- Outer shell of a drone's nose, which turns 180° about the fuselage axis: camera turret up on the ground, down in flight.
- Datum: fuselage axis and the fuselage's front edge. Directions as on the ground.
- Fuselage section there: 131 mm to each side, 112 mm up, 99 mm down. The nose should line up with it in flight.
- Bulkhead inside: centred 26 mm ahead, with an M3 thread in each flank 65 mm up.
- Shelf inside: one M3 fixing per flank, 104 mm ahead and 11 mm down.
- Turret: upright axis 137 mm ahead. Its base reaches 97 mm from that axis and is lowered in last, from above.
- Air-speed probe: 12 mm shank, pointing forward from the tip, 36 mm up.
- 30 m/s air, sun, rain. 100 a year.

A thin, weatherproof shell with one open end suits vacuum forming. I use ASA, which stands sunlight, 1.5 mm thick once formed. The shape grows steadily from tip to rim, so the sheet draws off a tool that stands on its rim. With some run-on below the rim, that tool is about 420 mm high and only 210 mm across its narrow way, so the sheet thins a lot: in a frame of 450 x 400 mm, 0.18 m² of it is drawn out to about 0.41 m². It therefore starts at 4 mm, which leaves 1.75 mm on average, and is blown into a bubble before the tool rises. The thinnest place must be measured on the first shell.

The cone is 378 mm long and stops 3 mm short of the fuselage, so that it can turn. Its rear section is the fuselage's turned over: about 100 mm up and 110 mm down. In flight the two therefore match within about 4 mm. On the ground they show a step of about 12 mm, where it does no harm.

The turret's opening is routed to 200 mm, which lets the 97 mm base pass with 3 mm to spare. It is cut only through the upper part of the shell, so the flanks stay whole. On the ground it faces up, and rain runs in round the turret. The belly slopes down to the bulkhead, which dams the water: without a drain, what gathers there would pour over the electronics when the nose turns. A 5 mm hole in the middle of the belly therefore lets it out. It lies 33 mm ahead of the fuselage's edge, so that it clears the bulkhead by 1.5 mm. In flight that hole faces up, so a small plastic drain shield, open only to the rear, is glued over it on the outside to shed the rain. On the ground the belly falls toward that opening, and the water still runs out. A 12.2 mm hole takes the probe, and four 3.4 mm holes take the fixing screws.

The model, in FreeCAD:

```python
"""Nose cone, as it stands on the ground: the tip points to -y, z is up from the fuselage's axis, and the fuselage's front edge lies at y = -255."""

import math
import FreeCAD as App
import Part
from FreeCAD import Vector

OVERRUN = 40  # a forming tool runs on so far past a shell's open end
CLEAR = {3: 3.4, 4: 4.5, 5: 5.5, 6: 6.6, 8: 8.4}  # clearance holes for M3 to M8 screws
NOSE_ROWS = [(-636, 14, 22, 50, 36, 2, 2), (-626, 34, 2, 64, 33, 2, 2.1), (-590, 63, -28, 81, 25, 2.1, 2.4), (-530, 90, -59, 92, 13, 2.3, 2.9),
             (-450, 112, -85, 96, 5, 2.5, 3.3), (-350, 126, -102, 98, 1, 2.8, 3.5), (-258, 131, -110, 99.6, 0, 3, 3.5)]
NOSE_SHELL = 1.5
NOSE_WALL_Y, NOSE_WALL_T = -284, 6
DRAIN_D, DRAIN_Y = 5, NOSE_WALL_Y - 4  # in the belly, just ahead of the bulkhead; a drain shield is glued over it outside
NOSE_SCREW_Z = 65
SHELF_SCREW = (-359, -11)
PITOT_Z = 36
TURRET_Y = -392
WELL_R = 100
AHEAD = Vector(0, -1, 0)
UP = Vector(0, 0, 1)


def curve(table, x):
    """The table's other columns at x, on smooth curves that never overshoot; straight on beyond its ends."""
    steps = [b[0] - a[0] for a, b in zip(table, table[1:])]
    k = min(max(sum(row[0] <= x for row in table) - 1, 0), len(steps) - 1)
    t, out = (x - table[k][0]) / steps[k], []
    for c in range(1, len(table[0])):
        rates = [(b[c] - a[c]) / h for a, b, h in zip(table, table[1:], steps)]
        inner = [3 * (g + h) / ((2 * h + g) / p + (h + 2 * g) / q) if p * q > 0 else 0 for p, q, g, h in zip(rates, rates[1:], steps, steps[1:])]
        slopes = [1.5 * rates[0] - inner[0] / 2, *inner, 1.5 * rates[-1] - inner[-1] / 2]
        a, b, p, q = table[k][c], table[k + 1][c], slopes[k] * steps[k], slopes[k + 1] * steps[k]
        out.append(a + p * t if t < 0 else b + q * (t - 1) if t > 1 else (1 + 2 * t) * (1 - t) ** 2 * a + t * (1 - t) ** 2 * p + t * t * (3 - 2 * t) * b + t * t * (t - 1) * q)
    return out


def stations(table, first, last, step=45):
    """Places for loft sections from first to last: closer where the table's rows are closer."""
    marks = [first, *(row[0] for row in table if first + 4 < row[0] < last - 4), last]
    counts = [max(2 if b - a < 45 else 3, math.ceil((b - a) / step)) for a, b in zip(marks, marks[1:])]
    return [a + (b - a) * k / n for a, b, n in zip(marks, marks[1:], counts) for k in range(n)] + [last]


def row_at(rows, y, wall=0.0, square=True):
    """A body's row at y, moved inward by wall. square keeps its y; else it slides along the surface's normal, as a round nose needs."""
    row, ahead, behind = curve(rows, y), curve(rows, y - 0.05), curve(rows, y + 0.05)
    slopes = [(b - a) / 0.1 for a, b in zip(ahead[:3], behind[:3])]
    slide = 0 if square else wall * slopes[0] / math.hypot(1, slopes[0])
    return (y + slide, *(v + s * slide - way * wall * math.hypot(1, s) for v, s, way in zip(row, slopes, (1, -1, 1))), *row[3:])


def arch(half, high, n, draft=0.0, count=16):
    """Points (across, up) at even steps over half a superellipse whose sides lean in by draft."""
    lean, turns = math.tan(math.radians(draft)) * high, [k * math.pi / 720 for k in range(721)]
    rises = [math.sin(t) ** (2 / n) if 0 < k < 720 else 0 for k, t in enumerate(turns)]
    fine = [((half - lean * r) * math.copysign(abs(math.cos(t)) ** (2 / n), math.cos(t)), high * r) for t, r in zip(turns, rises)]
    run = [0]
    for a, b in zip(fine, fine[1:]):
        run.append(run[-1] + math.dist(a, b))
    points = [fine[0]]
    for k in range(1, count):
        i = next(i for i, s in enumerate(run) if s >= run[-1] * k / count)
        t = (run[i] - run[-1] * k / count) / (run[i] - run[i - 1])
        points.append(tuple(b + (a - b) * t for a, b in zip(fine[i - 1], fine[i])))
    return points + [fine[-1]], run[-1] / count


def spline(points, start, end):
    """A cubic spline through the points at parameters 0, 1, 2 and so on, with the given derivatives at its ends."""
    last = len(points) - 1
    sums, shares = [points[0] + start * (1 / 3)], [0.0]
    for i in range(1, last):
        before, here, after = 3 if i == 1 else 2, 7 if i in (1, last - 1) else 8, 3 if i == last - 1 else 2
        pivot = here - before * shares[-1]
        sums.append((points[i] * 12 - sums[-1] * before) * (1 / pivot))
        shares.append(after / pivot)
    poles = [points[-1], points[-1] - end * (1 / 3)]
    for total, share in zip(reversed(sums), reversed(shares)):
        poles.append(total - poles[-1] * share)
    poles.append(points[0])
    poles.reverse()
    result = Part.BSplineCurve()
    result.buildFromPolesMultsKnots(poles, [4] + [1] * (last - 1) + [4], [float(k) for k in range(last + 1)], False, 3)
    return result


def arch_edge(y, half, mid, high, n, draft):
    points, step = arch(half, abs(high), n, draft)
    way, lean = math.copysign(1, high), math.tan(math.radians(draft))
    ends = [Vector(-lean, 0, way * s).normalize() * step for s in (1, -1)]
    return spline([Vector(x, y, mid + way * z) for x, z in points], *ends).toShape()


def ring(row, draft=0.0):
    y, half, bottom, top, mid, n_below, n_above = row
    return Part.Wire([arch_edge(y, half, mid, top - mid, n_above, draft), arch_edge(y, half, mid, bottom - mid, n_below, draft)])


def hull(rows, first, last, wall=0.0, draft=0.0):
    """A smooth body along y, or with wall the room inside it."""
    return Part.makeLoft([ring(row_at(rows, y, wall, False), draft) for y in stations(rows, first, last)], True, False, False, 8)


def on_hull(rows, y, z, side=1, draft=0.0):
    """The place on a body's port (1) or starboard (-1) flank at y and z, and the direction that points out."""
    def flank(y, z):
        _, half, bottom, top, mid, n_below, n_above = row_at(rows, y)
        high, n = (top - mid, n_above) if z > mid else (mid - bottom, n_below)
        return side * (half - math.tan(math.radians(draft)) * abs(z - mid)) * (1 - (abs(z - mid) / high) ** n) ** (1 / n)
    out = Vector(side, side * (flank(y - 0.5, z) - flank(y + 0.5, z)), side * (flank(y, z - 0.5) - flank(y, z + 0.5)))
    return Vector(flank(y, z), y, z), out.normalize()


def hole(places, d, depth, above=0.0):
    """Holes that go down from each place."""
    return [Part.makeCylinder(d / 2, depth + above, at + out * above, out * -1) for at, out in places]


WELL_Z, WELL_H = 57, 70
NOSE_TIP, NOSE_REAR = NOSE_ROWS[0][0], NOSE_ROWS[-1][0]
NOSE_SEATS = [on_hull(NOSE_ROWS, NOSE_WALL_Y + NOSE_WALL_T / 2, NOSE_SCREW_Z, side) for side in (1, -1)]
SHELF_SEATS = [(at, Vector(out.x, out.y, 0).normalize()) for at, out in (on_hull(NOSE_ROWS, *SHELF_SCREW, side) for side in (1, -1))]
FERRULE_SHANK = (12, 24)
PITOT_SEAT = (Vector(0, NOSE_TIP, PITOT_Z), AHEAD)

nose_room = hull(NOSE_ROWS, NOSE_TIP, NOSE_REAR + OVERRUN, NOSE_SHELL)

cone = hull(NOSE_ROWS, NOSE_TIP, NOSE_REAR).cut(nose_room)
holes = hole([(Vector(0, TURRET_Y, WELL_Z), UP)], 2 * WELL_R, 0, WELL_H)
holes += hole([PITOT_SEAT], FERRULE_SHANK[0] + 0.2, 4)
holes += hole(NOSE_SEATS + SHELF_SEATS, CLEAR[3], 4, 1)
holes += hole([(Vector(0, DRAIN_Y, -100), UP)], DRAIN_D, 20)
for tool in holes:
    cone = cone.cut(tool)

result = cone
Part.show(result)
```
